Two screw drives in a scanning stage each need a block at the motor end. Datum: the screw's axis and its shoulder; distances run back from the shoulder.

Two flanged bearings, 6 x 13 x 5 with 15 mm flanges and a 2 mm spacer between their inner rings, carry the screw: 80 N along it, 150 N at stall, 1,050 rpm. Behind them come a lock nut and a 16 mm coupling, from 17.5 to 33.5, whose screws must be reached from below. The motor's face is at 38: pilot 22, 2 high, four M2.5 holes on a 23 mm square.

The stage plate lies 14.5 above the axis; a sheet cover, which you also hold, 14.5 below. There is 17 mm to one side, 25 to the other. The wide side takes a limit switch: two M2 screws 3.8 back, 0.25 above and 6.25 below the axis. The drives are mirror images. Keep the axis within 0.02 mm under the plate, also after refitting. Make 300 yearly.

Screw and motor line up best if one block holds both, with its bores cut from the motor's side in one clamping. I mill it from 6061: 32 wide, 29 high and 37 long, filling the height between plate and cover.

From the motor the bore steps from 22.05 for the pilot, through 17 for the coupling, to 12.99 for the bearings. That seat is 10 mm long, and a flange rests on each end of it, so thrust is held both ways.

A window of 17.5 x 22.5 mm, open below, lets a key reach the coupling. Four long M2.5 screws pass through the whole block into the motor.

Two M3 screws and two dowels in the top face fix it to the plate, so it goes back where it was. Switch holes are tapped in both flanks, so one piece serves both drives. An M3 hole underneath takes the cover.

The model, in OpenSCAD:

```openscad
// Motor mount. The origin is the screw's shoulder, on its axis; z runs along the screw away from the motor, so distances back are negative, and the plate lies toward +y.

$fn = 96;
eps = 0.01;

PITCH = [[2, 0.4], [2.5, 0.45], [3, 0.5], [4, 0.7], [5, 0.8], [6, 1.0]];
DOWEL_PRESS = 2.99;
DOWEL_IN = 4.5;
SIDES = [-1, 1];

// Rotations that turn z to each way
RIGHT = [-90, 0, 0];
LEFT = [90, 0, 0];
DOWN = [180, 0, 0];

TRIP_PROUD = 3.5;
TRIP_GAP = 1.3;

BLOCK_HALF = 16;
BLOCK_HIGH = 14.5;
BEARING_SEAT = 12.99;
MOUNT_Z = [-38, -1];
NUT_FLANGE = 4;
NUT_MARGIN = 2;
MOUNT_TOP = [[-4.5, BLOCK_HIGH, -17], [4.5, BLOCK_HIGH, -30]];
MOUNT_DOWELS = [[0, BLOCK_HIGH, -6], [-4.5, BLOCK_HIGH, -30]];
MOUNT_UNDER = [0, -BLOCK_HIGH, -6];
MOTOR_PITCH = 23;

NEAR_FACE = NUT_MARGIN + NUT_FLANGE;
SWITCH_Z = NEAR_FACE - (TRIP_PROUD + TRIP_GAP);

// A stepped hole down from the origin: [diameter, depth] corners, the first at the mouth.
module bore(steps) {
    last = steps[len(steps) - 1];
    rotate_extrude()
        polygon([
            [0, eps],
            [steps[0][0] / 2, eps],
            for (i = [1 : len(steps) - 1]) [steps[i][0] / 2, -steps[i][1]],
            if (last[0] > 0) [0, -last[1]]
        ]);
}

module drilled(d, depth, blind = false) {
    bore([[d, 0], [d, depth], if (blind) [0, depth + 0.3 * d]]);
}

// A blind thread is drilled two pitches deeper.
module tapped(size, depth) {
    pitch = lookup(size, PITCH);
    core = size - pitch;
    floor_depth = depth + 2 * pitch;
    bore([[size, 0], [size, depth], [core, depth], [core, floor_depth], [0, floor_depth + 0.3 * core]]);
}

module motor_mount() {
    difference() {
        translate([-BLOCK_HALF, -BLOCK_HIGH, MOUNT_Z[0]])
            cube([2 * BLOCK_HALF, 2 * BLOCK_HIGH, MOUNT_Z[1] - MOUNT_Z[0]]);

        // Coupling window, open toward -y
        translate([0, 8.75, 0])
            rotate([90, 0, 0])
                linear_extrude(8.75 + BLOCK_HIGH + eps)
                    offset(r = 3.2) offset(delta = -3.2)
                        translate([-8.75, MOUNT_Z[0] + 4.5])
                            square([17.5, -11 - MOUNT_Z[0] - 4.5]);

        // NEMA 11
        translate([0, 0, MOUNT_Z[0]])
            rotate(DOWN)
                bore([[22.05, 0], [22.05, 2.5], [17, 2.5], [17, 27], [BEARING_SEAT, 27], [BEARING_SEAT, 37 + eps]]);

        // Motor screws
        for (u = SIDES, v = SIDES)
            translate([u * MOTOR_PITCH / 2, v * MOTOR_PITCH / 2, MOUNT_Z[1]])
                drilled(3.3, MOUNT_Z[1] - MOUNT_Z[0] + eps);

        // Threads for the plate's screws, through to the window
        for (place = MOUNT_TOP)
            translate(place) rotate(RIGHT) drilled(3, BLOCK_HIGH - 8.5);

        // The holes that dowels are pressed into
        translate(MOUNT_DOWELS[0]) rotate(RIGHT) drilled(DOWEL_PRESS, DOWEL_IN + 0.7, blind = true);
        translate(MOUNT_DOWELS[1]) rotate(RIGHT) drilled(DOWEL_PRESS, BLOCK_HIGH - 8.5);

        // Cover screw
        translate(MOUNT_UNDER) rotate(LEFT) tapped(3, 5.3);

        // A limit switch on each flank
        for (side = SIDES, s = SIDES)
            translate([side * BLOCK_HALF, -3 + s * 3.25, SWITCH_Z - 5])
                rotate([0, side * 90, 0])
                    tapped(2, 5);
    }
}

motor_mount();
```
